- One reaction cup of a disposable PCR plate, holding 40 µL; clear, low-binding and leak-tight.
- Datum: the mouth plane, on the cup's axis, depths downward.
- It is formed in a hole in a polycarbonate deck, to which it won't bond. The deck lies from 0.5 to 2.3 mm. The hole is 3.45 mm across at 0.5, 3.50 at 1.8, then steps to 3.80 and reaches 3.82 at 2.3.
- Below, it seats in a metal cone of 17.5° included, 1.8 mm across at 9.5 mm depth. Heat should cross the wall in 1 s.
- Film seals the mouth. Neighbouring cups stand at 4.5 mm pitch and must not touch.
- A pipette tip, 1 mm across at its end, goes 8 mm down.
- Loads: 0.8 N from a 105 °C lid, 4 N on its end when spun, 0.3 N pull-out, 0.75 N film peel.
- 768 million a year.

Medical polypropylene is clean, clear and flows into thin walls, so I injection mould the cup directly in its hole. It cannot bond there, so a 3.9 mm rim above and a 3.8 mm shoulder below trap the hole's narrow part. After 1.6% shrinkage the shoulder still overlaps by 0.12 mm a side.

The outside follows the metal cone from 9.5 mm up to 4.4 mm depth. Continued to the deck it would reach 4.0 mm, wider than the hole, so above that the cup is nearly straight. A 2.9 mm bore, drafted 0.5° above the cone and 9.2 mm deep, holds 46 µL to the brim.

The cone wall is 0.26 mm: 0.26² / 0.1 gives about 0.7 s for heat to cross, to be tested. The mouth flares to 3.1 mm to guide the pipette, leaving a 0.4 mm sealing land and 0.6 mm to the next rim. A gate at the tip's centre fills the wall evenly, without a weld line.

CAD program (FreeCAD, mm):

```python
"""Well, drawn mouth down: the mouth plane is Z = 0, and Z rises with depth toward the tip."""

from math import radians, tan

import FreeCAD as App
import Part
from FreeCAD import Vector

DRAFT = 1
DECK_T = 1.8
RIM_D, RIM_H = 3.9, 0.5  # the rim that takes the sealing film
MOUTH_D, LEAD_IN, BORE_D, BORE_DRAFT = 3.1, 0.5, 2.9, 0.5  # the mouth tapers into the bore to guide a pipette tip
HOLE_D, ROOT_D = 3.8, 3.5
RIDGE_D, SHOULDER_H = 3.5, 0.5  # rim and shoulder shrink onto this ridge and lock the well
CONE_ANGLE = 17.5  # included; wedges in a 384-well cycler block until the cycler's pins lift it
CONE_WALL, FLOOR_T = 0.26, 0.3  # thin, to pass heat quickly
KNEE_Z, TIP_Z, TIP_R, FLOOR_R = 4.4, 9.5, 0.4, 0.25
DECK_Z = RIM_H
UNDER_Z = DECK_Z + DECK_T
RIDGE_Z = UNDER_Z - SHOULDER_H


def lean(height, angle):
    return height * tan(radians(angle))


def bore_d(z):
    return BORE_D - 2 * lean(min(z, KNEE_Z) - LEAD_IN, BORE_DRAFT) - 2 * lean(max(z - KNEE_Z, 0), CONE_ANGLE / 2)


RIM = [(RIM_D, 0), (RIM_D + 2 * lean(RIM_H, DRAFT), DECK_Z)]
COLLAR = [(RIDGE_D - 2 * lean(RIDGE_Z - DECK_Z, DRAFT), DECK_Z), (RIDGE_D, RIDGE_Z),
          (HOLE_D, RIDGE_Z), (HOLE_D + 2 * lean(SHOULDER_H, DRAFT), UNDER_Z)]
CONE = [(ROOT_D, UNDER_Z), *[(bore_d(z) + 2 * CONE_WALL, z) for z in (KNEE_Z, TIP_Z)]]
BORE = [(MOUTH_D, 0), *[(bore_d(z), z) for z in (LEAD_IN, KNEE_Z, TIP_Z - FLOOR_T)]]  # holds 46 microlitres to the brim


def turned(points, tip_radius):
    """A solid about Z through (diameter, z) points, its last edge rounded."""
    end_z = points[-1][1]
    section = [Vector(d / 2, 0, z) for d, z in [(0, points[0][1]), *points, (0, end_z)]]
    face = Part.Face(Part.makePolygon(section + section[:1]))
    solid = face.revolve(Vector(0, 0, 0), Vector(0, 0, 1), 360)
    tip = [e for e in solid.Edges if abs(e.CenterOfMass.z - end_z) < 1e-6]
    return solid.makeFillet(tip_radius, tip)


result = turned(RIM + COLLAR + CONE, TIP_R).cut(turned(BORE, FLOOR_R))
Part.show(result)
```
